The rear block of a spray gun: trigger cylinder and air ways. Keep it light. Datum: its front face and the spray axis; distances run rearward.

- Head, in front: spigot 37.95 × 1.5 mm; M4 holes at ±17 mm both ways; a 3 mm dowel 8 mm right, 12 mm up; air holes 11 mm either side, with 4.5 × 1.5 O-rings. The undersides must lie in one plane. A 3 mm needle runs through the centre; its packing, 6.4 mm across, ends flush with the spigot and is held in by this block. Paint may weep at the centre and must not reach the piston.
- Manifold, 22 mm below: air holes at 10.2 mm, 11 mm either side, same rings; a trigger tube, 5.03 mm shank 6 mm long, at 12 mm.
- Piston: 34 mm bore, front at 20.5 mm, stroke 4 mm, rim seal ending at 27.6 mm; 10 mm stem bore, stem starting at 9 mm, 9.5 × 1.5 ring.
- Two 7 mm valves, 11 mm either side, 90° noses seating on 5 mm at 6.5 mm.
- Rear housing: M38 × 1, seated at 23.5 mm; thrust 580 N.

7 bar. 1,500 a year.

No paint should stay here, so aluminium 6061-T6 serves, anodised with the fits masked. It is turned and bored, then milled to 44 mm square.

The cylinder runs from 19.5 to 33 mm. Its thinnest wall under pressure, at the relief of the M38 thread, is 1.3 mm; at 7 bar it sees 0.7 × 17 / 1.3 = 9 MPa.

Each air stream rises through a 4 mm drilling into a valve bore and leaves forward through another, so every way is a straight hole.

For leaked paint, a 4.2 mm hole runs from the top through the central bore to 7.6 mm below the axis, where two side holes meet it. At that height they pass under the air outlets. All three lie ahead of the piston stem.

A 3.03 mm reamed hole slips over the dowel and keeps the undersides level. The bottom ring pockets are 1.15 mm deep, for 23% squeeze. The M4 heads sit in 8 mm pockets, clear of the rear housing.

The part in CadQuery (millimetres):

```python
"""Body.

Its origin is on the front face and the spray axis; y runs left, seen from the front.
Names in _X are stations, counted rearward from 53 mm ahead of that face.
"""

import math
import cadquery as cq

LENGTH = 121
WIDTH = 44
HALF = WIDTH / 2
CORNER_D = 58
JOINT_X, BODY_CORNER_X, HOUSING_X = 53, 67.7, 76.5
SPIGOT_D, SPIGOT_X = 38, 54.5
SCREW_AT = 17
SCREW_SEAT_X = 65.5
SCREW_POCKET = 8
DOWEL_Y, DOWEL_Z, DOWEL_FIT = -8, 12, 3.03  # a reamed slip fit keeps the undersides of head and body in one plane
DRAIN_X, DRAIN_Z, DRAIN_D = 57.6, -7.6, 4.2
AIR_X, AIR_Y, AIR_D = 63.2, 11, 4
TUBE_X, TUBE_D, TUBE_BORE, TUBE_IN, TRIGGER_Z = 65, 5, 3, 6, -12
PORT_POCKET = 7.2
PORT_DEPTH = 1.2
AIR_PORT_DEPTH = 1.15  # under the body, whose face may stand a little off the manifold
LIGHT_GLAND, GROOVE = 1.3, 2  # depth and width for a 1.5 cord; sliding rings are greased
BORE, FLOOR_X, BODY_END_X, STEM_D, STEM_X, STEM_RING_X = 34, 72.5, 86, 10, 62, 68.5
VALVE_D = 7
VALVE_SEAT_X = 59.5
VALVE_SEAT_D = 5
HOUSING_THREAD = (38, 1)  # M38 x 1
UP = (0, 0, 1)
REAR = (1, 0, 0)
FRONT = (-1, 0, 0)
SIDES = (1, -1)


def slope(angle):
    return math.tan(math.radians(angle))


def local(origin, *points):
    """A profile given in stations, moved to the piece's own origin."""
    return [(x - origin, d) for x, d in points]


def groove(x, width, d, root):
    return (x, d), (x, root), (x + width, root), (x + width, d)


def drilling(at, along, d, depth, point=140):
    """A hole with its drill point."""
    start = -d / 2 if point == 118 else 0  # the drains' cutters start outside the face
    tip = depth + d / 2 * slope(90 - point / 2)
    tool = (
        cq.Workplane("XZ")
        .polyline([(0, start), (d / 2, start), (d / 2, depth), (0, tip)])
        .close()
        .revolve(360, (0, 0), (0, 1))
    )
    return tool.val().moved(cq.Plane(origin=at, normal=along).location)


def toward(start, end, d, past=0):
    """A drilling from one point to another."""
    way = cq.Vector(*end) - cq.Vector(*start)
    return drilling(start, way.normalized().toTuple(), d, way.Length + past, 118)


CORNERS = [(y * SCREW_AT, z * SCREW_AT) for y in SIDES for z in SIDES]
SOCKET_X, STEM_ROOM_X, DRAIN_BORE = SPIGOT_X + 0.05, STEM_X - 1, 5
BODY_OUT = local(JOINT_X, (JOINT_X, CORNER_D), (BODY_CORNER_X, CORNER_D), (HOUSING_X, 43.2), (HOUSING_X, 36.6), (HOUSING_X + 2, 36.6),
                 (HOUSING_X + 2, HOUSING_THREAD[0]), (BODY_END_X - 0.7, HOUSING_THREAD[0]), (BODY_END_X, 36.6))
BODY_IN = local(JOINT_X, (JOINT_X, SPIGOT_D), (SOCKET_X, SPIGOT_D), (SOCKET_X, DRAIN_BORE), (STEM_ROOM_X, DRAIN_BORE),
                (STEM_ROOM_X, STEM_D), *groove(STEM_RING_X, GROOVE, STEM_D, STEM_D - 0.1 + 2 * LIGHT_GLAND), (FLOOR_X - 0.6, STEM_D),
                (FLOOR_X, STEM_D + 0.6), (FLOOR_X, BORE), (BODY_END_X - 1, BORE), (BODY_END_X, BORE + 0.8))
BODY_SCREWS = [drilling((0, y, z), REAR, 4.5, SCREW_SEAT_X - JOINT_X + 1) for y, z in CORNERS]
BODY_POCKETS = [drilling((HOUSING_X - JOINT_X, y, z), FRONT, SCREW_POCKET, HOUSING_X - SCREW_SEAT_X, 180) for y, z in CORNERS]
BODY_DOWEL = drilling((SOCKET_X - JOINT_X, DOWEL_Y, DOWEL_Z), REAR, DOWEL_FIT, 4)
BODY_JOINT_PORTS = [drilling((SOCKET_X - JOINT_X, s * AIR_Y, 0), REAR, PORT_POCKET, PORT_DEPTH - 0.05, 180) for s in SIDES]
BODY_OUTLETS = [drilling((SOCKET_X - JOINT_X, s * AIR_Y, 0), REAR, AIR_D, 6) for s in SIDES]
VALVES_AT = [(FLOOR_X - JOINT_X, s * AIR_Y, 0) for s in SIDES]
BODY_VALVES = [drilling(at, FRONT, VALVE_D - 0.2, FLOOR_X - VALVE_SEAT_X, 180) for at in VALVES_AT]
BODY_GUIDES = [drilling(at, FRONT, VALVE_D, FLOOR_X - VALVE_SEAT_X - 1, 180) for at in VALVES_AT]
BODY_SEATS = [drilling(at, FRONT, VALVE_SEAT_D, FLOOR_X - VALVE_SEAT_X, 90) for at in VALVES_AT]
BODY_MOUTHS = [drilling(at, FRONT, VALVE_D + 0.8, 0.01, 60) for at in VALVES_AT]
BODY_TRIGGER = drilling((FLOOR_X - JOINT_X, 0, TRIGGER_Z), FRONT, 3.3, FLOOR_X - TUBE_X + 1)
PORTS_AT = [(AIR_X - JOINT_X, s * AIR_Y, -HALF) for s in SIDES]
BODY_PORTS = [drilling(at, UP, PORT_POCKET, AIR_PORT_DEPTH, 180) for at in PORTS_AT]
BODY_RISERS = [drilling(at, UP, AIR_D, HALF - 1) for at in PORTS_AT]
BODY_TUBE = drilling((TUBE_X - JOINT_X, 0, -HALF), UP, TUBE_D, TUBE_IN + 1, 180)
BODY_FEED = drilling((TUBE_X - JOINT_X, 0, -HALF), UP, TUBE_BORE, HALF + TRIGGER_Z)
BODY_DRAINS = [toward((DRAIN_X - JOINT_X, 0, HALF), (DRAIN_X - JOINT_X, 0, DRAIN_Z), DRAIN_D, -0.5),
               *(toward((DRAIN_X - JOINT_X, s * HALF, DRAIN_Z), (DRAIN_X - JOINT_X, 0, DRAIN_Z), DRAIN_D, 0.5) for s in SIDES)]

body = (
    cq.Workplane("XY")
    .polyline([(x, d / 2) for x, d in BODY_OUT + BODY_IN[::-1]])
    .close()
    .revolve(360, (0, 0), (1, 0))
    .intersect(cq.Workplane("XY").box(LENGTH, WIDTH, WIDTH))
)
for hole in [
    *BODY_SCREWS, *BODY_POCKETS, BODY_DOWEL, *BODY_JOINT_PORTS, *BODY_OUTLETS,
    *BODY_VALVES, *BODY_GUIDES, *BODY_SEATS, *BODY_MOUTHS, BODY_TRIGGER,
    *BODY_PORTS, *BODY_RISERS, BODY_TUBE, BODY_FEED, *BODY_DRAINS,
]:
    body = body.cut(hole)

result = body
```
